Six bearing blocks per vehicle, 1,800 a year, hold the swinging axles of an indoor driverless carrier on its steel base plate. Measured from the pivot axis and the block's inner face, each takes a pressed-in bush of 23 mm outside diameter, 10 mm long behind a 30 mm flange on that face; the base plate's top lies 47 mm below the axis and is 8 mm thick, with M8 threads 29 mm either side and 6 mm m6 dowels, standing 8 mm proud, 17 mm either side, all 7.5 mm from the inner face. The dowels set the wheel's direction, their pitch varies by ±0.07 mm, the axle pulls the block up with 2.3 kN and along the plate with 1.0 kN, and a tyre runs 17.4 mm from the inner face.

The tyre leaves 17.4 mm, so the block is 15 mm thick, which still surrounds the whole bush. Stress is low: 2.3 kN over the two 6.5 × 15 mm walls beside the bush is 12 MPa. I therefore choose 6061, which mills quickly from flat bar and needs no coating indoors.

The dowels need care. Two round H7 holes would bind, because the pitch varies more than the fit allows. One hole is round and places the block. The other is a slot, 6.04 mm wide and 8 mm long, pointing at the first, and only keeps the block from turning. Both are 12 mm deep and are cut in one set-up with the foot up.

The foot is 22 mm high and 76 mm long. An M8 × 30 screw passes it and fills the 8 mm plate without coming out below. Its 9 mm holes leave the dowels to do the locating. Radii of 4 mm join the foot to the upright.

The part in FreeCAD (millimetres):

```python
"""Pivot block."""

import math

import FreeCAD as App
import Part
from FreeCAD import Vector

BASE_Z, BASE_T = 30, 8
BASE_TOP = BASE_Z + BASE_T
PIVOT_Z = 85
BLOCK_T, BLOCK_L, BLOCK_R, BLOCK_FOOT, BLOCK_PITCH = 15, 76, 18, 22, 58
DOWEL_D = 6
DOWEL_PITCH = 34
DOWEL_DEEP = 12
DOWEL_SLOT_L = 8  # a block's second dowel stands in a slot that points at the first
BUSH_D = 23
CHAMFER, FIT = 0.5, 0.04  # lead-ins; how much wider the slot is than its dowel
BOTH = (1, -1)
BLOCK_SCREWS = [Vector(s * BLOCK_PITCH / 2, BASE_TOP + BLOCK_FOOT - PIVOT_Z, -BLOCK_T / 2) for s in BOTH]
BLOCK_DOWELS = [Vector(s * DOWEL_PITCH / 2, BASE_TOP - PIVOT_Z, -BLOCK_T / 2) for s in BOTH]
UP = Vector(0, 1, 0)  # from the block's foot to its pivot


def bore(shape, places, diameter, reach=12):
    """Plain or tapped holes through the walls that lie within reach of each place."""
    return shape.cut([Part.makeCylinder(diameter / 2, 2 * reach, p - UP * reach, UP) for p in places])


def countersunk(shape, place, direction, radius, sink_radius, depth):
    """A hole from place along direction, with a 90 degree countersink."""
    hole = Part.makeCylinder(radius, depth, place, direction)
    sink = Part.makeCone(sink_radius, 0, sink_radius, place, direction)
    return shape.cut(hole.fuse(sink))


BLOCK_BASE = BASE_TOP - PIVOT_Z
DOWEL_SLOT_W = DOWEL_D + FIT  # the dowel is bought, so the slot has the clearance

shoulder = BLOCK_BASE + BLOCK_FOOT
fillet = 4
mid = fillet * (1 - math.sqrt(0.5))  # from the corner to the middle of its fillet, in x and y

right_foot = Vector(BLOCK_R + fillet, shoulder, 0)
right_neck = Vector(BLOCK_R, shoulder + fillet, 0)
right_top = Vector(BLOCK_R, 0, 0)
left_top = Vector(-BLOCK_R, 0, 0)
left_neck = Vector(-BLOCK_R, shoulder + fillet, 0)
left_foot = Vector(-BLOCK_R - fillet, shoulder, 0)

foot = Part.makePolygon([
    left_foot,
    Vector(-BLOCK_L / 2, shoulder, 0),
    Vector(-BLOCK_L / 2, BLOCK_BASE, 0),
    Vector(BLOCK_L / 2, BLOCK_BASE, 0),
    Vector(BLOCK_L / 2, shoulder, 0),
    right_foot,
])
profile = Part.Wire(foot.Edges + [
    Part.Arc(right_foot, Vector(BLOCK_R + mid, shoulder + mid, 0), right_neck).toShape(),
    Part.LineSegment(right_neck, right_top).toShape(),
    Part.Arc(right_top, Vector(0, BLOCK_R, 0), left_top).toShape(),
    Part.LineSegment(left_top, left_neck).toShape(),
    Part.Arc(left_neck, Vector(-BLOCK_R - mid, shoulder + mid, 0), left_foot).toShape(),
])
block = Part.Face(profile).extrude(Vector(0, 0, -BLOCK_T))

block = countersunk(block, Vector(0, 0, 0), Vector(0, 0, -1), BUSH_D / 2, BUSH_D / 2 + 1, BLOCK_T + 1)  # H7 for the bush
block = bore(block, BLOCK_SCREWS, 9, BLOCK_FOOT + 1)
# H7: this dowel places the block
block = countersunk(block, BLOCK_DOWELS[0], UP, DOWEL_D / 2, DOWEL_D / 2 + CHAMFER, DOWEL_DEEP)

# this one only keeps it from turning
centre = BLOCK_DOWELS[1]
half = (DOWEL_SLOT_L - DOWEL_SLOT_W) / 2
radius = DOWEL_SLOT_W / 2
a = centre + Vector(-half, 0, -radius)
b = centre + Vector(half, 0, -radius)
c = centre + Vector(half, 0, radius)
d = centre + Vector(-half, 0, radius)
slot = Part.Wire([
    Part.LineSegment(a, b).toShape(),
    Part.Arc(b, centre + Vector(DOWEL_SLOT_L / 2, 0, 0), c).toShape(),
    Part.LineSegment(c, d).toShape(),
    Part.Arc(d, centre - Vector(DOWEL_SLOT_L / 2, 0, 0), a).toShape(),
])
block = block.cut(Part.Face(slot).extrude(UP * DOWEL_DEEP)).removeSplitter()
slot_rim = [
    e for e in block.Edges
    if abs(e.CenterOfMass.y - BLOCK_BASE) < 1e-4 and abs(e.CenterOfMass.x - centre.x) < DOWEL_SLOT_L / 2
]
block = block.makeChamfer(CHAMFER, slot_rim)

result = block
Part.show(result)
```
